Air and dirt enter a robot's dust bin through a slot in its floor. When the fan stops, or the owner lifts the bin out, nothing may fall back through it.

- Slot: 60 × 12 mm with rounded corners, in a flat floor of clear polycarbonate. Air comes from below.
- The bin's front wall stands 4.45 mm ahead of the slot, measured at the floor.
- Ribs under the bin's lid stand 67.2 mm apart, centred on the slot, and come down to 8 mm above the floor. The lid itself is about 15 mm above the floor.
- The closure must open by the air flow alone, to 50° or more, with little loss of suction.
- Fine dust, hair and an occasional rinse with water.
- One in each robot, so 300,000 a year.

A sheet of rubber that bends along one edge does the job without a hinge, a spring or a mould. EPDM stays flexible and stands water. It is die cut from 0.5 mm sheet and bonded inside the bin, where air from below lifts it and dust from above presses it shut.

The flap measures 66 × 17.2 mm. It overlaps the slot by 3 mm at each end and 2 mm at the rear, and 3.2 mm in front serves as the bonded strip. That strip fits ahead of the slot, short of the front wall.

The free part is 14 mm long and weighs about 0.55 g. Over the slot's 720 mm², some 8 Pa balance that weight, so the bending stiffness of the thin sheet matters more than its mass.

Opened to 55°, its tip rises 14 × sin 55° = 11.5 mm, below the lid. With 66 mm of width it passes between the ribs with 0.6 mm at each side.

The part in CadQuery (millimetres):

```python
"""Bin flap. It lies on the bin's floor at z = 0, with y forward; the slot runs from x = -30 to 30 and from y = 11 to 23, 2 mm inside THROAT all round."""

import cadquery as cq

THROAT = (-32, 32, 9, 25)

FLAP, FLAP_T = (THROAT[0] - 1, THROAT[1] + 1, THROAT[2], THROAT[3] + 1.2), 0.5


def make_bin_flap():
    x0, x1, y0, y1 = FLAP
    return (
        cq.Workplane("XY")
        .center((x0 + x1) / 2, (y0 + y1) / 2)
        .rect(x1 - x0, y1 - y0)
        .extrude(FLAP_T)
        .edges("|Z")
        .fillet(1.5)
    )


result = make_bin_flap()
```
